An operator changes the insulating ring of a laser cutting head by hand, and this part clamps that ring to the gas cone, which is of bare 6061-T6. Taking the ring's seat as zero, the cone's M28×1 thread runs from 5 mm behind it up to the seat, with a shoulder 7 mm behind. The ring has a flange 26.6 mm in diameter and 4 thick, then a 23 mm neck; pins already stop it from turning. Nitrogen at 15 bar pushes it off over a 17.5 mm circle, close to heat and spatter. Make 100 a year.

Gas pushes the ring away with 1.5 × 241 = 361 N. A union nut with an inner lip takes that and comes off without tools.

The lip is 3 mm thick, with a 23.4 mm bore round the 23 mm neck. It bears on the flange over 126 mm², so the gas loads the ceramic with only 361 / 126 = 2.9 MPa.

The nut stops 0.5 mm short of the cone's shoulder, so it always tightens on the ring and never on the cone. A little over four turns of thread engage.

It is 13.5 mm long and turned from brass C360. A nut of 6061-T6 would weigh 10 g instead of 33, but on the cone's bare thread of the same alloy it galls as rings are changed, and may then no longer come off by hand. The 34 mm rim is knurled for the fingers, and the front tapers to 30 mm toward the work.

CAD program (CadQuery, mm):

```python
"""Nut of the ceramic ring, of brass C360 so that it doesn't gall on the aluminium cone. z runs toward the work, with the ring's seat at z = 219. The knurl on its rim is not drawn."""

from math import atan2, cos, sin
import cadquery as cq

FINE = 1
CONE_END_Z = 226
NUT_SEAT_Z = 212
CERAMIC_SEAT_Z = 219
NUT_D = 34
CERAMIC_FLANGE = (26.6, 4)
CERAMIC_NECK_D = 23

NUT_THREAD = 28
NUT_LIP_Z = CERAMIC_SEAT_Z + CERAMIC_FLANGE[1]
NUT_END_D = 30
SEAT_CHAMFER = 0.3
END_CHAMFER = 1  # measured along the cone and along the end face

slope = atan2((NUT_D - NUT_END_D) / 2, CONE_END_Z - CERAMIC_SEAT_Z)

# (radius, z)
CERAMIC_NUT = [
    (NUT_THREAD / 2, NUT_SEAT_Z + 0.5),
    (NUT_D / 2 - SEAT_CHAMFER, NUT_SEAT_Z + 0.5),
    (NUT_D / 2, NUT_SEAT_Z + 0.5 + SEAT_CHAMFER),
    (NUT_D / 2, CERAMIC_SEAT_Z),
    (NUT_END_D / 2 + END_CHAMFER * sin(slope), CONE_END_Z - END_CHAMFER * cos(slope)),
    (NUT_END_D / 2 - END_CHAMFER, CONE_END_Z),
    ((CERAMIC_NECK_D + 0.4) / 2, CONE_END_Z),
    ((CERAMIC_NECK_D + 0.4) / 2, NUT_LIP_Z),
    ((NUT_THREAD - FINE) / 2, NUT_LIP_Z),
    ((NUT_THREAD - FINE) / 2, CERAMIC_SEAT_Z + 1.5),
    (NUT_THREAD / 2, CERAMIC_SEAT_Z + 1.5),
]

result = cq.Workplane("XZ").polyline(CERAMIC_NUT).close().revolve(360, (0, 0, 0), (0, 1, 0))
```
